- Task: grip uneven cartons, as one of many cups under a vacuum housing. Each must hold 38 N at -60 kPa.
- Travel: follow height differences of 20 mm.
- Fixing: a hollow screw clamps the cup to the housing's flat underside. It has a 12 mm stem and an 18.5 mm head, with 6.6 mm between head and housing. It is pushed in from the lip, and the clamped joint must seal by itself.
- Space: the next cup in the row is 49 mm away, centre to centre. Toward the housing's side 25 mm is free from the centre. The lip may be at most 59 mm below the housing.
- Surroundings: carton dust, -10 to 60 C.
- Demand: 9,200 a year and spares.

Twenty millimetres of travel within 59 mm of height calls for bellows. Two folds at 17 mm pitch above the lip give 27 mm before they meet, and the cup reaches 47 mm. A third fold would reach 64, too far.

The folds and lip are 47 mm across, which leaves 2 mm to the next cup. The waists are 22 mm outside. With 1.5 mm walls their bore is 19, so the 18.5 mm screw head gets through.

The neck is 8 mm high and is squeezed to 6.6 under the head, so it is its own gasket. Its 11.4 mm bore grips the 12 mm stem. The grip on the neck is to be pull-tested against the 38 N.

Silicone of 50 Shore A stays soft over the whole temperature range. The cup is compression moulded between two side jaws over a core, and is soft enough to be stripped off it. Edges of the folds are rounded to 0.7 mm.

The model, in build123d:

```python
"""Suction cup."""

from build123d import *

lead_in = 0.6
cup_reach = 47
cup_d, waist_d, fold_pitch, fold_band, waist_band, fold_r = 47, 22, 17, 3.5, 4, 0.7
lip_t, lip_land = 1, 0.5
cup_wall = 1.5
neck_d, neck_bore, neck_h, neck_squeeze = 20, 11.4, 8, 1.4
SIDES = (-1, 1)
cup_h = cup_reach + neck_squeeze / 2  # half of the squeeze lies at each face of the neck


def cup_skins():
    """(radius, z) of the cup's outside and inside, from the lip up."""
    rim, waist, shoulder = cup_d / 2, waist_d / 2, cup_h - neck_h
    outside, inside = [(rim, 0), (rim, lip_t)], [(rim - lip_land, 0)]
    for fold in (fold_pitch, 2 * fold_pitch):
        middle = fold - fold_pitch / 2
        outside += [(waist, middle + s * waist_band / 2) for s in SIDES] + [(rim, fold + s * fold_band / 2) for s in SIDES]
        inside += [(waist - cup_wall, middle + s * (waist_band + cup_wall) / 2) for s in SIDES]
        inside += [(rim - cup_wall, fold + s * (fold_band - cup_wall) / 2) for s in SIDES]
    outside += [(neck_d / 2, shoulder + cup_wall), (neck_d / 2, cup_h)]
    inside += [(neck_d / 2 - lip_land, shoulder), (neck_bore / 2 + lead_in, shoulder), (neck_bore / 2, shoulder + lead_in), (neck_bore / 2, cup_h)]
    return outside, inside


outside, inside = cup_skins()
with BuildPart() as cup:
    with BuildSketch(Plane.XZ) as half:
        Polygon(*outside, *inside[::-1], align=None)
        fillet(half.vertices().filter_by_position(Axis.Y, fold_band, 2 * fold_pitch + fold_band), fold_r)
    revolve(axis=Axis.Z)

result = cup.part
```
